In the sealed head of a garden spotlight, a GU10 lampholder has to be carried on the lamp's axis, clear of the cable entry behind it. From the face of a 16 mm boss, an M8 stem rises on the axis with a 15 mm washer and a nut to clamp this part, and a rubber boot on its end reaches 14.5 mm; holder and lamp together are 61 mm long, and a ring behind the glass starts at 87.6 mm. The holder is fixed by two M3 x 6 screws 38 mm apart through 3 mm ears, everything enters through a 51 mm bore, the owner twists the lamp in and out by hand, and 8,000 a year are needed.

The holder must stand off the boss by more than the boot's 14.5 mm and by less than 87.6 - 61 = 26.6 mm. I choose 22 mm, which leaves 7.5 mm for the leads to turn into the holder and 4.6 mm between lamp and ring.

A hat-shaped strip does it: 2 mm thick, 16 mm wide, in 304, since the space is dry. At 8,000 a year it is stamped and bent in a progressive die, which also taps the ears, so no loose nuts are needed. The legs are 21 mm apart inside. With bend radii of 2 mm, 17 mm of flat floor remains for the 15 mm washer, round an 8.2 mm hole. The ears span 46 mm, 48.7 mm across the corners, and pass the 51 mm bore.

CAD program (FreeCAD, mm):

```python
"""Holder bracket. Bent with an inner radius of its thickness; its ears are tapped for the holder."""

import FreeCAD as App
import Part
from FreeCAD import Vector

STEM_HOLE = 8.2
HAT_W, HAT_T, HAT_H, HAT_GAP, HAT_SPAN = 16, 2, 22, 21, 46  # holder bracket
EAR_SPAN = 38
M3 = 3

inner, outer, end = HAT_GAP / 2, HAT_GAP / 2 + HAT_T, HAT_SPAN / 2
foot, top = HAT_T / 2, HAT_H - HAT_T / 2

profile = [
    (-end, HAT_H - HAT_T),
    (-outer, HAT_H - HAT_T),
    (-outer, 0),
    (outer, 0),
    (outer, HAT_H - HAT_T),
    (end, HAT_H - HAT_T),
    (end, HAT_H),
    (inner, HAT_H),
    (inner, HAT_T),
    (-inner, HAT_T),
    (-inner, HAT_H),
    (-end, HAT_H),
]
outline = Part.makePolygon([Vector(x, -HAT_W / 2, z) for x, z in profile + profile[:1]])
bracket = Part.Face(outline).extrude(Vector(0, HAT_W, 0))


def bend_edges(shape):
    """Edges that run across the width, without those at the ends of the ears."""
    return [
        e
        for e in shape.Edges
        if abs(e.CenterOfMass.y) < 0.001 and abs(e.CenterOfMass.x) < EAR_SPAN / 2
    ]


# inside of the bends, then the outside
bracket = bracket.makeFillet(
    HAT_T, [e for e in bend_edges(bracket) if foot < e.CenterOfMass.z < top]
)
bracket = bracket.makeFillet(
    2 * HAT_T, [e for e in bend_edges(bracket) if not foot < e.CenterOfMass.z < top]
)

holes = [Part.makeCylinder(STEM_HOLE / 2, HAT_H)]
for x in (-EAR_SPAN / 2, EAR_SPAN / 2):
    holes.append(Part.makeCylinder(M3 / 2, HAT_T, Vector(x, 0, HAT_H - HAT_T)))

result = bracket.cut(holes)
Part.show(result)
```
